The roof joins two hanger plates to a robot adapter. Everything below, 85 kg at up to 1.5 g, hangs from it.

- Adapter above: flat, with four M12 bolts on 146 × 210 mm and two 10 mm dowels, 210 mm apart on the cross centre line. The dowels stay in the roof when the gun is taken off.
- Bolt heads are below, on 24 mm washers.
- Plates below: 6061 aluminium, 12 mm thick, lengthwise, 140 mm apart between centres. At the top they are 128 mm long, flush with the adapter's front edge. They must stand square while they are joined.
- Worst load from each plate: 1.6 kN up or down, together with 74 N m of sideways bending.
- Overall width at most 270 mm.
- 150 a year.

The plates are 6061 and will be welded on, so the roof is 6061 too, milled from plate to 176 × 241 × 18 mm. That leaves 15 mm from each bolt's centre to the nearest edge, enough for the washers.

Two grooves underneath, 12.4 mm wide and 2 mm deep, set the plates' top edges at the right distance for welding. The roof is thinnest there, at 16 mm. The grooves are too shallow, and have too much play, to hold a plate upright, so the plates are welded over a 128 mm spacer that keeps them square. A plate's bending and its pull over the 35 mm to the bolt line add up to 74 + 56 = 130 N m, or 24 MPa over the plate's 128 mm, which is modest even beside a weld.

The four bolt holes are 13.5 mm, with play. The two dowels do the locating, pressed into reamed holes. I ream those only after welding, in a jig, since the weld's heat would pull them out of place.

The model, in FreeCAD:

```python
"""Roof."""

import FreeCAD as App
import Part
from FreeCAD import Vector

CLEAR = {4: 4.5, 5: 5.5, 6: 6.6, 8: 9.0, 10: 11.0, 12: 13.5}
LEAD_IN = 0.5
PIN_FIT = 0.03
CASE_W = 127
SIDE_T = 12
SHIM_T = 0.5
HANGER_GAP = CASE_W + 2 * SHIM_T
SIDE_Y, SIDE_GROOVE_W, SIDE_GROOVE = (HANGER_GAP + SIDE_T) / 2, 12.4, 2  # grooves in the roof set the plates for welding
ROOF_L = 176
ROOF_W = 241
ROOF_T = 18
CORNER_X = 73
CORNER_Y = 105
DOWEL_D = 10
DOWEL_TIGHT = DOWEL_D - PIN_FIT
CORNER_BOLTS = [(s * CORNER_X, t * CORNER_Y) for s in (-1, 1) for t in (-1, 1)]
DOWELS = [(0, -CORNER_Y), (0, CORNER_Y)]

roof = Part.makeBox(ROOF_L, ROOF_W, ROOF_T, Vector(-ROOF_L / 2, -ROOF_W / 2, 0))
for y in (-SIDE_Y, SIDE_Y):
    roof = roof.cut(Part.makeBox(ROOF_L, SIDE_GROOVE_W, SIDE_GROOVE, Vector(-ROOF_L / 2, y - SIDE_GROOVE_W / 2, 0)))
for x, y in CORNER_BOLTS:
    roof = roof.cut(Part.makeCylinder(CLEAR[12] / 2, ROOF_T, Vector(x, y, 0)))
for x, y in DOWELS:
    roof = roof.cut(Part.makeCylinder(DOWEL_TIGHT / 2, ROOF_T, Vector(x, y, 0)))
    roof = roof.cut(Part.makeCone(DOWEL_TIGHT / 2, DOWEL_TIGHT / 2 + LEAD_IN, LEAD_IN, Vector(x, y, ROOF_T - LEAD_IN)))

result = roof
Part.show(result)
```
